Design the pivot for a drone arm that folds by 112 degrees and must be held by friction. From the outer face of the first ear, that ear has an 8 mm bore and ends at 7.2 mm; the second ear has a 6 mm bore and runs from 37.5 to 45 mm. Between them sits a 30 mm stack of the arm's knuckle, two flanged bushes of 6 mm bore and two friction washers, which must be squeezed against the second ear with 3 kN. Spring washers and an M4 x 6 button screw on the second ear's outside supply that force; the screw's tip reaches in to 41.1 mm. Flight pulls across the pivot with 1.9 kN in hover, double in gusts. It works outdoors, nothing may stand out from the first ear, and 600 are needed a year.

The squeeze needs a shoulder that can move through the first ear. The head is therefore a plain 7.96 mm cylinder, 7.5 mm long, that slides in the 8 mm bore. It reaches 0.3 mm past the ear's inner face and presses on the stack, not on the ear.

The shank is 5.96 mm, a running fit in the bushes. In double shear, 3.8 kN in a gust gives 1900 / 27.9 = 68 MPa. The squeeze adds 3000 / 15.3 = 196 MPa of tension round the thread. Bending is the larger stress. The bent pin bears hardest at the facing edges of ear and bush. With each force a third of the way into the 7.2 mm ear and the 9.2 mm bush, and a 1 mm washer and the 0.3 mm gap at the first ear between them, the lever is about 6.8 mm, and a gust gives 1900 x 6.8 / 20.8 = 621 MPa. The squeeze adds 3000 / 27.9 = 108 MPa in the full shank, which makes 729 MPa. Stainless steel 420 is turned, hardened to 35 HRC and ground, for wear in the bushes and for this bending: it then yields at about 850 MPa.

The pin is 44.4 mm long, 0.6 mm short of the second ear's outside, so the screw can draw it up. About 3.3 mm of thread engages. The tapped hole is 6.5 mm deep and ends inside the ear, so the pin is solid where it is sheared. A 3 mm hexagon socket in the head holds it while the screw is turned. The pin rocks with its friction washer as the arm folds, which could work the screw loose and free the pin. The screw is therefore bonded in with primer and medium-strength anaerobic thread lock, cured before the arm is worked.

The part in build123d (millimetres):

```python
"""Fold pin. Along z from its head, whose shoulder draws washers and knuckle against the far ear: the arm's brake."""

from build123d import *

M4 = 4
LEAD_IN = 0.4
RUNNING = 0.04  # taken off a pin that turns in a reamed hole
SLEEVE_R = 22.5
PIN_D = 6
EAR_INSIDE = 15
FOLD_HEAD_D, FOLD_HEAD_L, FOLD_KEY, FOLD_KEY_DEPTH, FOLD_DRILL_DEPTH = 8, SLEEVE_R - EAR_INSIDE, 3, 3, 4
FOLD_PIN_L = 2 * SLEEVE_R - 0.6  # short, so that its screw can draw it up
FOLD_TAP_DEPTH = 6.5  # the pin is solid where it leaves the ear
UP = (Align.CENTER, Align.CENTER, Align.MIN)

with BuildPart() as pin:
    Cylinder((FOLD_HEAD_D - RUNNING) / 2, FOLD_HEAD_L, align=UP)
    Cylinder((PIN_D - RUNNING) / 2, FOLD_PIN_L, align=UP)
    chamfer(pin.edges().sort_by(Axis.Z)[0], LEAD_IN / 2)
    chamfer(pin.edges().sort_by(Axis.Z)[-1], LEAD_IN)
    with Locations(Plane.XY.offset(FOLD_PIN_L)):
        Hole(M4 / 2, FOLD_TAP_DEPTH)
    with Locations(-Plane.XY):
        Hole(FOLD_KEY / 2, FOLD_DRILL_DEPTH)
    with BuildSketch():
        RegularPolygon(FOLD_KEY / 2 + RUNNING / 2, 6, major_radius=False)
    extrude(amount=FOLD_KEY_DEPTH, mode=Mode.SUBTRACT)

result = pin.part
```
